- Front end of a 60 mm square servo motor, 3,000 a year. It holds the bearing that locates the rotor both ways.
- Datum: the mounting face; distances run to the rear.
- Adapter in front: 50 mm bore, 6 mm long; four M5 threads on a 70 mm circle at 45°, with screws put in from the rear.
- Housing behind: begins at 6 mm; bore 55 mm; M3 threads at x ±25.7, y ±16.8 mm. Nothing may stand proud of the datum around the pilot.
- Bearing: 35 mm outside, from 3 to 14 mm.
- Shaft seal: 28 mm outside, 4 mm wide, ahead of the bearing on a 20 mm sleeve.
- Stator coils begin at 19 mm.
- Load: about 140 N of thrust either way, 3.1 N m of reaction.
- Dusty, indoors.

Flange, bearing boss and two spigots in one hollow piece suit a die casting at 3,000 a year; only the seats are turned. The outside has 1.5° of draft, and the pocket around the boss leaves a 5 mm floor behind the front pilot.

The bearing sits in a 35 mm bore between a shoulder at 3 mm and a circlip groove at 14 mm, so thrust is held both ways. The boss, 41.5 mm across, ends at 17 mm, 2 mm short of the coils. Bearing seat and the 54.97 mm housing spigot open to the same side, which helps to keep rotor and stator in line.

In front, a 49.97 mm pilot, 3 mm long, enters the adapter, and the seal's seat is bored inside it.

Four M3 heads hide in counterbores 6.5 mm wide and 3.2 mm deep. About 0.9 mm of wall remains beside them at the face, the thinnest spot. Black paint covers all but the seats.

The model, in CadQuery:

```python
"""Front shield."""

import math
import cadquery as cq

LEAD = 0.5
EDGE = 0.3
SLIP = 0.03
CLEAR = {2.5: 2.9, 3: 3.4, 4: 4.5, 5: 5.5, 6: 6.6, 8: 9}
DRAFT, CORE_DRAFT = 1.5, 3  # die castings, outside and in pockets
FRAME = 60
CORNER_D = 80
MOTOR_PCD, MOTOR_PILOT, MOTOR_PILOT_L = 70, 50, 3
FRONT_T = 6
LOBE_Y = 16.8
FRONT_LOBE_X = 25.7  # leaves about 0.9 mm of wall between the screws' counterbores and the flange's sides
FRONT_SINK = (6.5, 3.2)
HOUSING_BORE, SPIGOT_L, SPIGOT_WALL = 55, 2.5, 2.2
FRONT_BEARING = (15, 35, 11)
FRONT_BEARING_AT, FRONT_BOSS_D, FRONT_BOSS_END, FRONT_POCKET = 3, 41.5, 17, 2
SHAFT_SEAL_D, SHAFT_SEAL_SEAT, SHIELD_HOLE, BEARING_RELIEF = 28, 4.2, 22, 30
CIRCLIP_D = 37
CIRCLIP_GROOVE = 1.6


def tan(degrees):
    return math.tan(math.radians(degrees))


FRONT_SEAT_END = FRONT_BEARING_AT + FRONT_BEARING[2]
FRONT_SPIGOT_END, SEAL_FLOOR = FRONT_T + SPIGOT_L, SHAFT_SEAL_SEAT - MOTOR_PILOT_L
FRONT_RIM = HOUSING_BORE / 2 - SPIGOT_WALL
PILOT_R, SPIGOT_R = (MOTOR_PILOT - SLIP) / 2, (HOUSING_BORE - SLIP) / 2
FRONT_SHIELD_PILOT = [(PILOT_R - EDGE, -MOTOR_PILOT_L), (PILOT_R, -MOTOR_PILOT_L + EDGE), (PILOT_R, 0)]
FRONT_SHIELD_SPIGOT = [(SPIGOT_R, 0), (SPIGOT_R, FRONT_SPIGOT_END - EDGE), (SPIGOT_R - EDGE, FRONT_SPIGOT_END)]
FRONT_SHIELD_POCKET = [(FRONT_RIM, FRONT_SPIGOT_END), (FRONT_RIM - (FRONT_SPIGOT_END - FRONT_POCKET) * tan(CORE_DRAFT), FRONT_POCKET),
                       (FRONT_BOSS_D / 2 + (FRONT_BOSS_END - FRONT_POCKET) * tan(DRAFT), FRONT_POCKET), (FRONT_BOSS_D / 2, FRONT_BOSS_END)]
FRONT_SHIELD_INSIDE = [(FRONT_BEARING[1] / 2 + LEAD, FRONT_BOSS_END), (FRONT_BEARING[1] / 2, FRONT_BOSS_END - LEAD),
                       (FRONT_BEARING[1] / 2, FRONT_SEAT_END + CIRCLIP_GROOVE), (CIRCLIP_D / 2, FRONT_SEAT_END + CIRCLIP_GROOVE),
                       (CIRCLIP_D / 2, FRONT_SEAT_END), (FRONT_BEARING[1] / 2, FRONT_SEAT_END), (FRONT_BEARING[1] / 2, FRONT_BEARING_AT),
                       (BEARING_RELIEF / 2, FRONT_BEARING_AT), (BEARING_RELIEF / 2, FRONT_BEARING_AT - 0.5), (SHIELD_HOLE / 2, FRONT_BEARING_AT - 0.5),
                       (SHIELD_HOLE / 2, SEAL_FLOOR), (SHAFT_SEAL_D / 2, SEAL_FLOOR),
                       (SHAFT_SEAL_D / 2, -MOTOR_PILOT_L + LEAD), (SHAFT_SEAL_D / 2 + LEAD, -MOTOR_PILOT_L)]


def turned(points):
    """A round piece from half of its section, as (r, z) corners."""
    return cq.Workplane("XZ").polyline(points).close().revolve(360, (0, 0, 0), (0, 1, 0))


def squared_disc(d, flats, z0, z1):
    """A die-cast flange, a disc with four flats, full size at z0 and drafted toward z1."""
    less = abs(z1 - z0) * tan(DRAFT)
    block = (
        cq.Workplane("XY", origin=(0, 0, z1))
        .rect(flats - 2 * less, flats - 2 * less)
        .workplane(offset=z0 - z1)
        .rect(flats, flats)
        .loft(ruled=True)
    )
    return block.intersect(turned([(0, z0), (d / 2, z0), (d / 2 - less, z1), (0, z1)]))


flange = squared_disc(CORNER_D, FRAME, FRONT_T, 0)
flange = flange.cut(cq.Workplane("XY").circle(HOUSING_BORE / 2 - 1).extrude(FRONT_T))

# pilot, spigot and bearing boss, with the floor of the pocket rounded
core = (
    turned([*FRONT_SHIELD_PILOT, *FRONT_SHIELD_SPIGOT, *FRONT_SHIELD_POCKET, *FRONT_SHIELD_INSIDE])
    .edges()
    .filter(lambda e: e.geomType() == "CIRCLE" and abs(e.Center().z - FRONT_POCKET) < 1e-4)
    .fillet(1)
)

shield = (
    flange.union(core)
    # motor screws
    .copyWorkplane(cq.Workplane("XY", origin=(0, 0, FRONT_T)))
    .polarArray(MOTOR_PCD / 2, 45, 360, 4)
    .hole(CLEAR[5])
    # housing screws, sunk from the front
    .copyWorkplane(cq.Workplane(cq.Plane(origin=(0, 0, 0), xDir=(1, 0, 0), normal=(0, 0, -1))))
    .rarray(2 * FRONT_LOBE_X, 2 * LOBE_Y, 2, 2)
    .cboreHole(CLEAR[3], *FRONT_SINK)
)

result = shield
```
